At the inner end of each detachable wing of a 20 kg uncrewed aeroplane, a closing rib passes the wing's twist to two locating pins. From the hinge line, the section reaches 270 mm forward and is 43 mm thick, 17 mm at the hinge line, inside skins of 0.8 mm above and 1.1 mm below. Seen from the end, a 28 mm square spar tube passes 120 mm forward and 3 mm up. Pins of 8 mm diameter and 30 mm length, half of it standing out, sit 215 forward, 3 up and 26 forward, 1.5 up. A connector body, 26 mm along the chord and 11 mm high, sits 58 forward, 2 up. The twist is 8 N·m, and the joint is opened after every job, sometimes in the wet. With one in each wing, 24 are made a year.

Twist reaches this rib from the skins and leaves through the pins: 8 N·m over 189 mm is 42 N each. The force is small, but the pins also get knocked when the wing is offered up, so they need a deep seat. Birch plywood 6 mm thick gives them that and glues well to skins and tube.

It is laser-cut, so outline and holes come from one set-up and the pin spacing repeats from wing to wing. Varnish should keep water out of the exposed face.

The outline is taken at the rib's outboard face, where the tapering wing is smaller, so it slides in without sanding. It lies 0.95 mm under the upper surface and 1.5 mm inside the lower one, where a thicker glue bed takes up the formed skin's scatter. Pin holes are 8.1 mm, the tube's opening 28.2 mm square and the connector's 26.2 × 11.2 mm. There are no lightening holes.

The model, in CadQuery:

```python
"""Root rib."""

import math
import cadquery as cq

PLAY = 0.2  # of the spar tube and the connector in their openings
ROWS = ((0, 270, 43), (520, 244, 39), (1040, 204, 35), (1560, 122, 25))  # x, nose to hinge line, thickness
BACK = 17
CAMBER = 0.015
SEATS = (1.55, 0.95, 1.5)  # depth of the frame at the nose, above, and below, where it is bedded in thickened epoxy
TUBE = (-120, 3, 28)
ROOT_RIB = 6
WING_PINS = ((-215, 3), (-26, 1.5))
WING_PIN = (8, 30)
WING_PLUG_AT = (-58, 2)
WING_PLUG = (26, 11)
SIDES = (1, -1)  # upper, lower surface


def fair(rows, s):
    """A batten through the rows: the natural cubic spline of each column over the first."""
    at = [r[0] for r in rows]
    step = [b - a for a, b in zip(at, at[1:])]
    bend = [[0.0] * len(rows[0]) for _ in rows]
    for _ in range(40):
        for k in range(1, len(rows) - 1):
            g, h = step[k - 1], step[k]
            bend[k] = [(6 * ((c - b) / h - (b - a) / g) - g * p - h * q) / (2 * (g + h))
                       for a, b, c, p, q in zip(*rows[k - 1:k + 2], bend[k - 1], bend[k + 1])]

    k = sum(a <= s for a in at[1:-1])
    t = (s - at[k]) / step[k]
    return [(1 - t) * a + t * b + (((1 - t) ** 3 - 1 + t) * p + (t ** 3 - t) * q) * step[k] ** 2 / 6
            for a, b, p, q in zip(rows[k], rows[k + 1], bend[k], bend[k + 1])][1:]


def foil_point(s, side, length, thick, back, camber):
    """At the share s of the way from the nose to the hinge line: a NACA four-digit section, faired to the thickness back."""
    naca = lambda c: 5 * (0.2969 * math.sqrt(c) - 0.126 * c - 0.3516 * c ** 2 + 0.2843 * c ** 3 - 0.1015 * c ** 4)
    half = thick * naca(0.76 * s) + (back / 2 - thick * naca(0.76)) * s ** 3
    return cq.Vector(-length * (1 - s), side * half + 4 * camber * length * s * (1 - s))


def foil(shape, depths):
    """The points of the section, from the upper hinge line round the nose to the lower, at three depths under the skin (nose, above, below)."""
    count, sides, (front, *depths) = 14, [], depths
    for side, depth in zip(SIDES, depths):
        points = [cq.Vector(front - shape[0], 0)]
        for k in range(1, count + 1):
            before, here, after = (foil_point((k / count + d) ** 2, side, *shape) for d in (-0.001, 0, 0.001))
            run = (after - before).normalized()
            inward = cq.Vector(run.y, -run.x) * side
            points.append(here + inward * (front + (depth - front) * min(k / 3, 1)))
        points[-1] += run * (-points[-1].x / run.x)
        sides.append(points)
    return [(p.x, p.y) for p in sides[0][::-1] + sides[1][1:]]


nose = foil((*fair(ROWS, ROOT_RIB), BACK, CAMBER), SEATS)
y, z, size = TUBE

plate = (
    cq.Workplane("YZ", origin=(-ROOT_RIB / 2, 0, 0))
    .spline(nose, parameters=list(range(len(nose))))
    .close()
    .extrude(ROOT_RIB)
    # the hole for the spar tube
    .pushPoints([(y, z)])
    .rect(size + PLAY, size + PLAY)
    .cutThruAll()
    # for the two pins and the connector
    .pushPoints(WING_PINS)
    .circle((WING_PIN[0] + 0.1) / 2)
    .cutThruAll()
    .pushPoints([WING_PLUG_AT])
    .rect(WING_PLUG[0] + PLAY, WING_PLUG[1] + PLAY)
    .cutThruAll()
)

result = plate
```
